- Fixed housing of an air cylinder: 7 bar, proof 10.5; 4,000 a year. Distances run from its front face and the rod's axis.
- 8 mm rod, in a bush of 9 mm outside diameter from 5 to 15 mm; ahead of it a lip seal, 12 mm outside, 2.6 wide.
- 20 mm piston; its front face travels from 15.5 to 45.5 mm, with its seal 1.3 to 3.7 mm behind that face.
- Rear cover: inner face at 51 mm, gasket from 51.8 to 53.2, 21.8 mm flange from 54.05 to 54.85, then a 22 x 1 bore circlip.
- Guide bush 7 x 8 long, 15 mm beside the axis; its 5 mm rod reaches 41 mm deep.
- A plate on both rods, ahead of the front face, closes to 1 mm from it; the machine that the cylinder is built into must guard that gap.
- M5 cap screws 16 apart, at 9 mm, through both pairs of sides, heads sunk in the broad ones; two M5 screws in the rear, 30 apart.
- Two M5 air fittings opposite the guide; places for 4 mm round switches.
- Room: 65 x 45 x 30 mm.

The front must stay closed around the rod, so the blank is a solid extrusion in aluminium 6063-T6, 40 x 26 mm, with the four switch grooves already in it. It is sawn to 57.5 mm, milled and bored, then anodised, and the barrel is honed for the piston.

Barrel and bush seat are bored in one clamping, as together they carry the rod. The 9 mm bush seat passes between the screw holes with 0.75 mm of wall. Beside the guide hole 2.25 mm of barrel wall remain: 1.05 x 20/(2 x 2.25) = 4.7 MPa at proof pressure.

Straight drillings from the ports would open into the piston seal's travel, so slanted ones, 1.5 mm wide, lead to the ends of the bore. The rear port lies 4.5 mm off the middle to miss the rear thread. The guide hole runs into the other rear thread and breathes there while no screw fills it.

The model, in CadQuery:

```python
"""Body. Origin on the rod's axis in the front face; the ports look to +y."""

import math
import cadquery as cq

BORE = 20
PITCH = {3: 0.5, 4: 0.7, 5: 0.8, 6: 1.0}  # ISO metric coarse
THREAD_MOUTH = 0.2  # countersink beyond a tapped hole's major diameter, a side
TAP_LEAD = 1.5  # pitches that a bottoming tap goes past the full thread of a blind hole
TAP_ROOM = 1.5  # pitches of core hole under the tap's tip
DRILL_POINT = 140  # carbide
JIG_DRILL_POINT = 118  # HSS
EDGE = 0.2  # broken edges
LEAD = 0.3  # lead-in of seats and shaft ends
SEAL_LEAD_ANGLE = 30  # ramps that a seal passes
BODY_LENGTH = 57.5
BODY_WIDTH = 40
BODY_HEIGHT = 26
BODY_CORNER = 0.5
GROOVE_SPACING = 23.6
GROOVE_MOUTH = 3.6
GROOVE_D = 4.4
GROOVE_CENTRE = 2.7  # below the broad face
GROOVE_LIP = 0.4
MOUNT_X = 9
MOUNT_SPACING = 16
MOUNT_D = 5.5
MOUNT_CBORE_D = 9.3
MOUNT_CBORE_DEPTH = 8
END_THREAD = 5  # two in the rear face; the front face has none, as the plate closes on it
END_THREAD_DEPTH = 8  # full thread
END_OFFSET = 15  # of the end threads and the guide rod from the piston rod
PORT_THREAD = 5
PORT_THREAD_DEPTH = 5.5  # full thread, for studs of 4 mm
PORT_FROM_FRONT = 19
PORT_FROM_REAR = 12.5
PORT_STAGGER = 4.5
PASSAGE_D = 1.5
PASSAGE_SHIFT = 1.5  # off the port's centre at its mouth, so that the drill clears the 4 mm of thread that a stud fills
PASSAGE_FRONT_ANGLE = 25  # it opens ahead of the piston seal's travel
PASSAGE_REAR_ANGLE = 33  # it opens midway between the retracted piston's seal and the cover gasket
PASSAGE_REACH = 11.5  # below the port face
FRONT_WALL = 15
ROD_HOLE_D = 8.3  # clears the rod when a side load tilts it
ROD_SEAL_X = 1.2
ROD_SEAL_D = 12
ROD_SEAL_GROOVE = 3
ROD_BUSH_D = 9  # H7 seat of a thin wrapped bush, which passes between the four cross holes
ROD_BUSH_LENGTH = 10  # from the bore to just behind the rod seal
GUIDE_BUSH_D = 7  # H7 seat
GUIDE_BUSH_LENGTH = 8
GUIDE_PREDRILL_D, GUIDE_PREDRILL_DEPTH = 6.8, 8.5  # room under the reamer
GUIDE_HOLE_D = 5.5
GUIDE_HOLE_DEPTH = 42
VENT_DEPTH = 16  # the rear thread's core hole runs on into the guide hole
MOUTH_D = 22
CIRCLIP_GROOVE_D = 23
CIRCLIP_GROOVE_WIDTH = 1.15  # 1.1 H13
CIRCLIP_RIM = 1.5
BORE_LEAD = 0.7  # length of the ramp into the bore
COVER_FLANGE = 0.8
SEAL_RAMP = math.tan(math.radians(SEAL_LEAD_ANGLE))
CIRCLIP_X = BODY_LENGTH - CIRCLIP_RIM - CIRCLIP_GROOVE_WIDTH
SHOULDER_X = CIRCLIP_X - COVER_FLANGE
ROD_BUSH_X = FRONT_WALL - ROD_BUSH_LENGTH
PORTS = [(PORT_FROM_FRONT, -PORT_STAGGER, -PASSAGE_FRONT_ANGLE),  # x, z, and the rearward lean of the drilling
         (BODY_LENGTH - PORT_FROM_REAR, PORT_STAGGER, PASSAGE_REAR_ANGLE)]


def tap_drill(thread):
    return round(thread - PITCH[thread], 1)


def tap_depth(thread, depth):
    """Where the tap's tip stops, for full thread to that depth."""
    return depth + TAP_LEAD * PITCH[thread]


def core_depth(thread, depth):
    return tap_depth(thread, depth) + TAP_ROOM * PITCH[thread]


def passage(x, z, lean):
    """Start on the port face, direction and length of a port's drilling."""
    way = cq.Vector(math.sin(math.radians(lean)), -math.cos(math.radians(lean)), 0)
    return cq.Vector(x - math.copysign(PASSAGE_SHIFT, lean), BODY_WIDTH / 2, z), way, round(PASSAGE_REACH / -way.y, 1)


def drilled_hole(d, depth, point=DRILL_POINT):
    """A blind hole with the drill's point, from z = 0 downward."""
    tip = d / 2 / math.tan(math.radians(point / 2))
    return (cq.Workplane("XZ")
            .polyline([(0, 0), (0, -depth - tip), (d / 2, -depth), (d / 2, 0)]).close()
            .revolve(360, (0, 0, 0), (0, 1, 0)))


def tapped_hole(thread, depth, point=DRILL_POINT):
    """A countersunk blind thread, full to that depth, with the tap's lead and its core hole, from z = 0 downward."""
    tip = tap_depth(thread, depth)
    tapped = (cq.Workplane("XZ")
              .polyline([(0, 0), (0, -tip), (thread / 2, -tip), (thread / 2, -THREAD_MOUTH),
                         (thread / 2 + THREAD_MOUTH, 0)]).close()
              .revolve(360, (0, 0, 0), (0, 1, 0)))
    return drilled_hole(tap_drill(thread), core_depth(thread, depth), point).union(tapped)


def cut_holes(body, workplane, points, hole):
    """Cut a hole into the body at each of the workplane's points."""
    return (body.copyWorkplane(workplane).pushPoints(points)
            .cutEach(lambda loc: hole.val().moved(loc), True))


def body_section():
    """The extrusion, its width along the sketch's x."""
    x, y = GROOVE_SPACING / 2 + GROOVE_D / 2, BODY_HEIGHT / 2
    lips = (cq.selectors.BoxSelector((-x, y - GROOVE_CENTRE + 0.5, -1), (x, y + 1, 1))
            + cq.selectors.BoxSelector((-x, -y - 1, -1), (x, -y + GROOVE_CENTRE - 0.5, 1)))
    return (cq.Sketch()
            .rect(BODY_WIDTH, BODY_HEIGHT).vertices().fillet(BODY_CORNER).reset()
            .rarray(GROOVE_SPACING, BODY_HEIGHT - 2 * GROOVE_CENTRE, 2, 2)
            .circle(GROOVE_D / 2, mode="s").reset()
            .rarray(GROOVE_SPACING, BODY_HEIGHT, 2, 2)
            .rect(GROOVE_MOUTH, 2 * GROOVE_CENTRE, mode="s").reset()
            .clean()
            .vertices(lips).fillet(GROOVE_LIP).reset())


front = cq.Workplane(cq.Plane((0, 0, 0), (0, 1, 0), (-1, 0, 0)))
rear = cq.Workplane("YZ", origin=(BODY_LENGTH, 0, 0))
port_face = cq.Workplane(cq.Plane((0, BODY_WIDTH / 2, 0), (1, 0, 0), (0, 1, 0)))
broad_faces = [cq.Workplane(cq.Plane((MOUNT_X, 0, side * BODY_HEIGHT / 2), (1, 0, 0), (0, 0, side))) for side in (1, -1)]

body = (cq.Workplane("YZ")
        .rect(BODY_WIDTH, BODY_HEIGHT).extrude(BODY_LENGTH)
        .edges("|X").fillet(BODY_CORNER)
        .faces("<X or >X").edges().chamfer(EDGE)
        .intersect(cq.Workplane("YZ").placeSketch(body_section()).extrude(BODY_LENGTH)))

# Rod hole, bush seat, bore and mouth, with their lead-ins and two grooves
bore = (cq.Workplane("XY")
        .polyline([(0, 0), (BODY_LENGTH, 0), (BODY_LENGTH, MOUTH_D / 2 + LEAD), (BODY_LENGTH - LEAD, MOUTH_D / 2),
                   (SHOULDER_X, MOUTH_D / 2), (SHOULDER_X, BORE / 2 + BORE_LEAD * SEAL_RAMP), (SHOULDER_X - BORE_LEAD, BORE / 2),
                   (FRONT_WALL, BORE / 2), (FRONT_WALL, ROD_BUSH_D / 2 + LEAD), (FRONT_WALL - LEAD, ROD_BUSH_D / 2),
                   (ROD_BUSH_X, ROD_BUSH_D / 2), (ROD_BUSH_X, ROD_HOLE_D / 2), (LEAD, ROD_HOLE_D / 2), (0, ROD_HOLE_D / 2 + LEAD)])
        .close()
        .revolve(360, (0, 0, 0), (1, 0, 0)))
rod_seal_groove = cq.Workplane("YZ", origin=(ROD_SEAL_X, 0, 0)).circle(ROD_SEAL_D / 2).extrude(ROD_SEAL_GROOVE)
circlip_groove = cq.Workplane("YZ", origin=(CIRCLIP_X, 0, 0)).circle(CIRCLIP_GROOVE_D / 2).extrude(CIRCLIP_GROOVE_WIDTH)
body = body.cut(bore).cut(rod_seal_groove).cut(circlip_groove)

# Guide hole, and the two rear threads, through one of which it breathes
guide = [(-END_OFFSET, 0)]
body = (body.copyWorkplane(front)
        .pushPoints(guide).cskHole(GUIDE_BUSH_D, GUIDE_BUSH_D + 2 * LEAD, 90, GUIDE_BUSH_LENGTH)
        .pushPoints(guide).hole(GUIDE_PREDRILL_D, GUIDE_PREDRILL_DEPTH))
body = cut_holes(body, front, guide, drilled_hole(GUIDE_HOLE_D, GUIDE_HOLE_DEPTH))
body = cut_holes(body, rear, [(-END_OFFSET, 0), (END_OFFSET, 0)], tapped_hole(END_THREAD, END_THREAD_DEPTH))
body = cut_holes(body, rear, guide, drilled_hole(tap_drill(END_THREAD), VENT_DEPTH))

# Ports and their slanted drillings
for x, z, lean in PORTS:
    body = cut_holes(body, port_face, [(x, -z)], tapped_hole(PORT_THREAD, PORT_THREAD_DEPTH, JIG_DRILL_POINT))
    start, way, length = passage(x, z, lean)
    slant = cq.Workplane(cq.Plane(start, (0, 0, 1), way * -1))
    body = cut_holes(body, slant, [(0, 0)], drilled_hole(PASSAGE_D, length, JIG_DRILL_POINT))

# Mounting holes through the narrow faces
body = (body.copyWorkplane(port_face)
        .pushPoints([(MOUNT_X, -MOUNT_SPACING / 2), (MOUNT_X, MOUNT_SPACING / 2)])
        .hole(MOUNT_D))

# Mounting holes through the broad faces, counterbored from both sides
mounts = [(0, -MOUNT_SPACING / 2), (0, MOUNT_SPACING / 2)]
for face in broad_faces:
    body = (body.copyWorkplane(face).pushPoints(mounts)
            .cskHole(MOUNT_CBORE_D, MOUNT_CBORE_D + 2 * EDGE, 90, MOUNT_CBORE_DEPTH))
body = body.pushPoints(mounts).hole(MOUNT_D)

result = body
```
